A small freezer chamber is cooled by air that two fans draw upward through a finned coil. Design the fin block.

- It must take up about 160 W with 16 K between air and coil; reckon with 10 to 11 W/m²K.
- Eight copper tubes of 8 mm run through it lengthwise, four across and two high at 24 mm pitch. They are expanded into the fins.
- Between the end plates there are 281 mm; across, 118 mm between a wall and a cover; in height, 58 mm between a heater and the fan deck.
- Frost grows on it between defrosts and must not close it quickly.
- Two 6 mm sensors, 30 mm long, are pushed into the middle of the block from its ends and must stay put.
- Wet, -30 to +25 °C.
- Two blocks a cabinet, 2,000 cabinets a year.

160 W at 16 K and about 10.6 W/m²K needs 0.94 m² of surface. Plates of 108 x 48 mm fit the room with some air round them, and 94 of them at 3 mm pitch give that area, collars included. The stack is 279 mm long.

A closer pitch would give more surface but less room for frost. Here 2.8 mm stays open between plates.

The fins are 0.2 mm 3003 aluminium, which conducts well and is soft enough to draw. Each of the eight holes has a drawn collar. It spaces the plates without extra parts and gives the expanded tube a sleeve to grip instead of a thin edge. The holes are 8.2 mm: an 8 mm copper tube may itself measure 8.04 mm, and it must pass 94 plates, so a hole of 8.04 mm would leave it no play. Tubes slide in, and are expanded to about 8.3 mm outside. The designer of the end plates is asked for 8.2 mm holes too.

Expanding also widens the tubes' open ends, to about 8.3 mm outside and 6.5 mm inside. The designer of the pipe fittings is therefore asked for 6.3 mm outside on the bends and the inlet bush, where they go into the tubes, and for a bore of 8.4 mm in the outlet tail, where it goes over one.

A plain 5.92 mm hole in the middle grips the 6 mm sensors. With about 376,000 equal plates a year, a stamping tool pays for itself.

CAD program (CadQuery, mm):

```python
"""Evaporator fins."""

import cadquery as cq

TUBE = 8
TUBE_PITCH = 24
FIN_T = 0.2
FIN_PITCH = 3
FIN_RUN = 279
FIN_HOLE, PROBE_HOLE = TUBE + 0.2, 5.92         # the tubes slide into one and are expanded there, the probes are pushed into the other
COLD_FIN = (108, 48)
SIDES = (-1, 1)
COLD_TUBES = [((i - 1.5) * TUBE_PITCH, j * TUBE_PITCH / 2) for i in range(4) for j in SIDES]


def rods(points, d, length):
    return cq.Workplane("XY").pushPoints(points).circle(d / 2).extrude(length)


def fin_pack(size, tubes, plain):
    """Plates stacked along z; drawn collars sleeve the tubes and space the plates."""
    plate = (
        cq.Workplane("XY")
        .rect(*size)
        .pushPoints(plain)
        .circle(PROBE_HOLE / 2)
        .extrude(FIN_T)
    )
    plates = (
        cq.Workplane("XY")
        .pushPoints([(0, 0, z) for z in range(0, FIN_RUN + 1, FIN_PITCH)])
        .eachpoint(plate.val(), combine=True)
    )
    return (
        plates
        .union(rods(tubes, FIN_HOLE + 2 * FIN_T, FIN_RUN + FIN_T))
        .cut(rods(tubes, FIN_HOLE, FIN_RUN + FIN_T))
    )


def make_evaporator_fins():
    return fin_pack(COLD_FIN, COLD_TUBES, [(0, 0)])


result = make_evaporator_fins()
```
